The last pinion of a servo's gear train drives the output wheel: 34 teeth, module 0.5, 25 degrees, shift -0.25, at 11 mm centres, with 316 N on the teeth at stall. It turns at up to 380 rpm on a fixed, hardened 2 mm pin in grease, in a space 9.8 mm long between another gear's end face (zero) and a bronze bush. The output wheel lies at 0.25 to 5.85 mm; an aluminium wheel 3.5 mm thick, which brings in 0.87 N m (117 N on its teeth, on the side away from the output wheel), lies at 6.15 to 9.65 mm and must be joined to this part, with a hole cut to suit. Play felt at the output must be small, and 8,000 are made a year.

11 mm centres at module 0.5 leave 10 teeth beside the wheel's 34. At 25 degrees and a shift of +0.25 they have no undercut; at 20 degrees that shift would not be enough. The roots stay thick where the train's highest tooth force acts.

Material is 16MnCr5, hobbed and then case-hardened on the teeth. The bore is reamed to 2.03 mm, since looseness on the pin shows at the output. The two meshes push the same way, 316 + 117 = 433 N. Over 9.7 mm of length that is 433 / (2 × 9.7) = 22 MPa on the pin.

The full teeth run for 6.1 mm and cover the output wheel's whole face. Above them the same teeth are cut down from 6.25 to 5.6 mm for 3.6 mm, as a toothed spigot for the aluminium wheel. It has a 0.35 mm chamfer to start the press, and it passes the wheel by 0.1 mm so that steel meets the bush.

The model, in CadQuery:

```python
"""Third pinion, from its lower end, which stands 0.05 above the other gear's end face (the brief's zero) when the end play is shared equally."""

import math
import cadquery as cq

SMALL_LEAD_IN = 0.15
MODULE, COUNT = 0.5, 10
SLOW_SHIFT, SLOW_ANGLE = 0.25, 25
TIP_D = MODULE * (COUNT + 2 + 2 * SLOW_SHIFT)
PIN_D = 2
GEAR_PLAY = 0.03
LENGTH = 9.7
SPIGOT_D, SPIGOT_LENGTH = 5.6, 3.6
HOLE_D = 4.9


def polar(radius, angle):
    return radius * math.cos(angle), radius * math.sin(angle)


def toothed():
    """Outline of involute teeth, one of them on +X, with radial flanks below the base circle."""
    angle, pitch_r = math.radians(SLOW_ANGLE), MODULE * COUNT / 2
    base_r = pitch_r * math.cos(angle)
    outer_r = TIP_D / 2
    inner_r = pitch_r - MODULE * (1.25 - SLOW_SHIFT)
    thickness = MODULE * (math.pi / 2 + 2 * SLOW_SHIFT * math.tan(angle))

    def half(r):
        slope = math.acos(min(base_r / r, 1))
        return thickness / (2 * pitch_r) + math.tan(angle) - angle - math.tan(slope) + slope

    radii = [base_r + (outer_r - base_r) * k / 4 for k in range(5)]
    step = 2 * math.pi / COUNT
    outline = cq.Workplane("XY").moveTo(*polar(inner_r, -half(inner_r)))
    for k in range(COUNT):
        middle = k * step
        rising = [polar(r, middle - half(r)) for r in radii]
        falling = [polar(r, middle + half(r)) for r in reversed(radii)]
        outline = (
            outline.lineTo(*rising[0])
            .spline(rising[1:], includeCurrent=True)
            .threePointArc(polar(outer_r, middle), falling[0])
            .spline(falling[1:], includeCurrent=True)
            .lineTo(*polar(inner_r, middle + half(inner_r)))
            .threePointArc(polar(inner_r, middle + step / 2), polar(inner_r, middle + step - half(inner_r)))
        )
    return outline.close()


shoulder = LENGTH - SPIGOT_LENGTH
blank = (
    cq.Workplane("XY")
    .circle(TIP_D)
    .extrude(shoulder)
    .faces(">Z")
    .workplane()
    .circle(SPIGOT_D / 2)
    .extrude(SPIGOT_LENGTH)
    .faces(">Z")
    .edges()
    .chamfer((SPIGOT_D - HOLE_D) / 2)
)
gear = (
    toothed()
    .extrude(LENGTH)
    .intersect(blank)
    .faces(">Z")
    .workplane(origin=(0, 0, 0))
    .hole(PIN_D + GEAR_PLAY)
    .faces(">Z")
    .edges(cq.selectors.RadiusNthSelector(0))
    .chamfer(SMALL_LEAD_IN)
)

result = gear
```
